We need the upper cover of a robot's outdoor camera head, 30 a year, to keep rain and sun off two cameras. All sizes are from the tilt axis with the head level. The lower shell ends in a flat rim 79 mm up. The rim is 178 mm wide at the front window panel, 182 mm ahead, and widens to 218 mm at the back, 55 mm behind.

The panel is 3 mm thick, with its back 178 mm ahead. Its largest window is 45 mm in diameter, centred 80 mm up. A wiper motor behind the panel reaches 115 mm up. Four M3 screws come from below, 45 mm to each side, at 42 mm ahead and 10 mm behind, through a roof whose top is at 69.5 mm. The cover has to come off for service. It carries only wind and the odd hand.

Sun, rain and a small series point to ASA, printed, filled and painted; it holds up to ultraviolet light, and no mould has to be made for 30 a year. The wall is 2.5 mm.

The roof is at 124 mm, so its inside clears the wiper motor by 6.5 mm. It runs on past the window panel as a visor, to 237 mm ahead of the axis. From its underside to the foot of the largest window is 64 mm down and 56 mm back, so sun or rain from ahead, if steeper than about 49 degrees, misses the window. The sides taper away under the visor and leave the view open.

A 2.5 mm ledge inside backs the upper edge of the panel. Four 10 mm bosses run from the roof down to 69.5 mm and rest on the part below. They hold M3 threaded inserts, so the hood can be taken off often and no screw shows from outside.

CAD program (OpenSCAD, mm):

```openscad
// Hood.

$fn = 96;

INSERT_L = 5;
COVER_WALL = 2.5;
FACE_Y = -182;
CHIN_Z = 33;
CREASE_Z = 79;
HEAD_TOP = 124;
VISOR_Y = -237;
HEAD_BACK = 55;
CROWN_BACK = 22;
HEAD_FACETS = [[[89, FACE_Y, CREASE_Z], [109, HEAD_BACK, CREASE_Z], [78, FACE_Y, CHIN_Z]],
               [[89, FACE_Y, CREASE_Z], [109, HEAD_BACK, CREASE_Z], [72, VISOR_Y, HEAD_TOP]]];
TUNNEL_TOP = 67;  // room for the neck
FACE_T = 3;
FACE_BACK = FACE_Y + 1 + FACE_T;
HOOD_SCREWS = [for (x = [-45, 45], y = [-42, 10]) [x, y]];
ON_BED = [0, 0, 90];  // long prints are drawn along the printer's long side
LEDGE_T = 2.5;
eps = 0.01;

// The x at which the facet, or the plane one wall behind it, passes through y and z.
function on_facet(y, z, facet, wall = 0) =
    let (a = facet[0], n = cross(facet[1] - a, facet[2] - a))
    a.x + (n.y * (a.y - y) + n.z * (a.z - z)) / n.x - wall * norm(n) / abs(n.x);

// The y of the sloping back of the head, or of the plane one wall inside it.
function back_y(z, wall = 0) =
    let (run = HEAD_BACK - CROWN_BACK, rise = HEAD_TOP - CREASE_Z)
    HEAD_BACK - (z - CREASE_Z) * run / rise - wall * norm([run, rise]) / rise;

// The points of a right half, followed by their mirror images.
function both_sides(half) =
    concat(half, [for (i = [len(half) - 1:-1:0]) [-half[i].x, half[i].y]]);

// A side profile of (y, z) points, anticlockwise, filled out to the upper facets.
module between_facets(profile, wall = 0) {
    n = len(profile);
    polyhedron(
        points = [for (side = [1, -1], p = profile)
            [side * on_facet(p[0], p[1], HEAD_FACETS[1], wall), p[0], p[1]]],
        faces = concat(
            [[for (i = [n - 1:-1:0]) i], [for (i = [0:n - 1]) n + i]],
            [for (i = [0:n - 1]) let (j = (i + 1) % n) [i, j, n + j, n + i]]
        )
    );
}

// The head's outside above the crease.
module head_body() {
    between_facets([
        [HEAD_BACK, CREASE_Z],
        [CROWN_BACK, HEAD_TOP],
        [VISOR_Y, HEAD_TOP],
        [VISOR_Y, HEAD_TOP - 3],
        [FACE_Y, CREASE_Z]
    ]);
}

// The head's room, which is open toward the face.
module head_room() {
    low = CREASE_Z - 1;
    high = HEAD_TOP - COVER_WALL;
    between_facets([
        [back_y(low, COVER_WALL), low],
        [back_y(high, COVER_WALL), high],
        [-260, high],
        [-260, low]
    ], COVER_WALL);
}

// The head's section at the face, drawn in by inset, from the height low up.
module face_outline(inset, low) {
    half = [for (p = [[low, 0], [CREASE_Z, 0], [HEAD_TOP - inset, 1]])
        [on_facet(FACE_Y, p[0], HEAD_FACETS[p[1]]) - 1.05 * inset, p[0]]];
    offset(r = 1) offset(delta = -1) polygon(both_sides(half));
}

// It backs the face plate, which is bonded to the lower shell only; the hood sits on non-setting sealant, so that it comes off.
module ledge() {
    translate([0, FACE_BACK + LEDGE_T, 0])
        rotate([90, 0, 0])
            linear_extrude(LEDGE_T)
                intersection() {
                    difference() {
                        face_outline(1, CHIN_Z + 1);
                        face_outline(6.5, CHIN_Z);
                    }
                    translate([-120, CREASE_Z]) square([240, HEAD_TOP - CREASE_Z]);
                }
}

module hood() {
    roof = TUNNEL_TOP + COVER_WALL;
    difference() {
        union() {
            difference() {
                head_body();
                head_room();
            }
            ledge();
            for (p = HOOD_SCREWS)
                translate([p.x, p.y, roof]) cylinder(d = 10, h = HEAD_TOP - 1 - roof);
        }
        for (p = HOOD_SCREWS)
            translate([p.x, p.y, roof - eps]) cylinder(d = 4, h = INSERT_L + 2 + eps);
    }
}

rotate(ON_BED) hood();
```
